Pupils mount their own boards and sensors on this shelf inside an indoor robot. Measured from its centre, eight M3 columns support it at x ±43 and ±82, y ±56, with studs 6 mm long pointing up. Six more columns screw onto the studs above and carry a top plate; the two at x -82 get nuts instead. The knock load of that top plate, 30 N in all, passes through the column joints. A 5 V lead of two 2.3 mm wires comes along the underside in the +y direction at x 40.5. It must be held against a pull at about y -8.5 with a 2.5 mm cable tie, and then turn up through the shelf near y 2.5. The supplier needs 150 a year.

The columns carry the top plate's load straight through, so the shelf itself is only squeezed between them and holds light boards. A flat PLA print does that.

Its thickness follows from the studs. At 3 mm, half of the 6 mm stud is left as thread for the next column or nut. A thicker shelf would take thread away from that joint.

The outline is 175 x 123 mm, 5.5 mm beyond the outer columns. Twelve spare M3 holes lie in the middle for the pupils' boards, and further M3 and M4 holes stand toward the ends.

For the lead there are two 3.4 mm holes, 6.8 mm apart, so a tie can loop round it and the shelf. A pull from above then ends at the tie. The 14 mm hole beyond it gives the wires room to turn upward at a radius of about 7 mm.

The part in build123d (millimetres):

```python
"""Equipment deck."""

from build123d import *

DECK_L, DECK_W, DECK_T = 175, 123, 3
COLUMN_INSET = 5.5
INNER_X, OUTER_X, COLUMN_Y = 43, DECK_L / 2 - COLUMN_INSET, DECK_W / 2 - COLUMN_INSET
M3_CLEAR = 3.4
M4_CLEAR = 4.5
SPARE_Y = 21.5
SPARE_HOLES = [(20, 20), (20, 40), (27.5, 26.5)]
RISER, RISER_D = (40.5, 2.5), 14  # way of the accessory lead through the equipment deck
TIE_AT = (RISER[0], -8.5)
TIE_SPAN = 6.8
AXLE_X = 62.5
BOLT_PITCH_X = 15
BOLT_PITCH_Y = 13
DECK_BOLT_Y = 46.5


def four(x, y):
    """A place and its mirror images in both middle planes."""
    return [(i * x, j * y) for i in (-1, 1) for j in (-1, 1)]


def bolts(y):
    """Two groups of four holes, at y and -y, about x = 0."""
    return [(i, side * y + j) for side in (-1, 1) for i, j in four(BOLT_PITCH_X / 2, BOLT_PITCH_Y / 2)]


def on_both_axles(places):
    return [(side * AXLE_X + x, y) for side in (-1, 1) for x, y in places]


INNER_COLUMNS, OUTER_COLUMNS = four(INNER_X, COLUMN_Y), four(OUTER_X, COLUMN_Y)
DECK_BOLTS = on_both_axles(bolts(DECK_BOLT_Y))
SPARE_GRID = [place for hole in SPARE_HOLES for place in four(*hole)]


def deck_outline(holes=()):
    """The plate with its column holes, the M3 and M4 holes toward its ends, and the M3 holes passed in."""
    with BuildSketch() as outline:
        Rectangle(DECK_L, DECK_W)
        with Locations(INNER_COLUMNS + OUTER_COLUMNS + DECK_BOLTS + list(holes)):
            Circle(M3_CLEAR / 2, mode=Mode.SUBTRACT)
        with Locations(four(AXLE_X, SPARE_Y)):
            Circle(M4_CLEAR / 2, mode=Mode.SUBTRACT)
    return outline.sketch


with BuildPart() as deck:
    extrude(deck_outline(SPARE_GRID), DECK_T)
    with Locations(RISER):
        Hole(RISER_D / 2)
    with Locations(TIE_AT), GridLocations(TIE_SPAN, 0, 2, 1):
        Hole(M3_CLEAR / 2)

result = deck.part
```
